A prosthetic thumb has a hinged tip that must bend as the thumb closes, led by one link between the root bracket and the tip. Both ends turn on 2 mm pins. With the thumb in mid-grip, measured from its root pivot along the thumb and toward the palm, the pins stand at (1.2, 7.1) and (71.4, -11.1). The link passes a motor mount on one side and the thumb's wall on the other, which leaves it the space from 6.2 to 8.0 mm off the thumb's middle plane. Gripping pushes the link endwise with up to 100 N, and forcing the thumb open with up to 180 N. It works unsealed near the hand's surface, and 20 a year are needed.

The link is pushed, not pulled, so buckling decides its section. The pins are 72.5 mm apart, and the space beside the motor mount is 1.8 mm, which allows 1.5 mm sheet with 0.3 mm of play in all.

A bar 3 mm wide in that sheet buckles sideways at about 300 N if I count it as free between its pins. That is three times the grip load and still above the 180 N of a forced thumb. In 1 mm sheet it would buckle at about 90 N, below the grip load.

Nothing stands in its way, so the bar is straight. It widens only at the ends, into eyes 4.8 mm across with holes reamed to 2.05 mm. I cut it by laser from stainless 304, which needs no plating in an open joint. Stiffness, not strength, sets the limit here, so a hardened steel would gain nothing.

The part in CadQuery (millimetres):

```python
"""Thumb link, drawn flat: the origin is at the root bracket's pin, not at the thumb's root pivot, and X runs to the tip's pin."""

import math
import cadquery as cq

THUMB_SPREAD = 24
LINK_T = 1.5
PIN = 2
THUMB_JOINT = (71, -4)
THUMB_LINK_FOOT = (4, 6)
THUMB_LINK_HEAD = (-3, -6.5)
THUMB_TIP_BEND = 28


def polar(r, angle):
    return r * math.cos(math.radians(angle)), r * math.sin(math.radians(angle))


def turned(point, angle):
    """A point (x, z) turned about Y."""
    c, s = polar(1, angle)
    return point[0] * c + point[1] * s, point[1] * c - point[0] * s


def belt(*discs):
    """The outline that runs anticlockwise round discs (x, y, radius); a negative radius is a hollow."""
    normals = [math.atan2(b[1] - a[1], b[0] - a[0]) - math.acos((a[2] - b[2]) / math.dist(a[:2], b[:2])) for a, b in zip(discs, discs[1:] + discs[:1])]
    outline = cq.Workplane("XY")
    for k, (x, y, r) in enumerate(discs):
        sweep = (normals[k] - normals[k - 1]) % math.tau - math.tau * (r < 0)
        angles = [normals[k - 1] + f * sweep for f in (0, 0.5, 1)]
        first, middle, last = [(x + r * math.cos(t), y + r * math.sin(t)) for t in angles]
        outline = outline.lineTo(*first) if k else outline.moveTo(*first)
        outline = outline.threePointArc(middle, last)
    return outline.close()


THUMB_FOOT_AT = turned(THUMB_LINK_FOOT, -THUMB_SPREAD)
THUMB_HEAD_AT = tuple(a + b for a, b in zip(THUMB_JOINT, turned(THUMB_LINK_HEAD, -THUMB_TIP_BEND)))
THUMB_LINK_LENGTH = math.dist(THUMB_FOOT_AT, THUMB_HEAD_AT)

PIN_HOLE = PIN + 0.05

end = THUMB_LINK_LENGTH

result = (
    belt((0, 0, 2.4), (6, -7.5, -6), (end - 6, -7.5, -6), (end, 0, 2.4), (end - 6, 7.5, -6), (6, 7.5, -6))
    .extrude(LINK_T)
    .faces(">Z")
    .workplane(origin=(0, 0, 0))
    .pushPoints([(0, 0), (end, 0)])
    .cskHole(PIN_HOLE, PIN_HOLE + 0.25, 90)
)
```
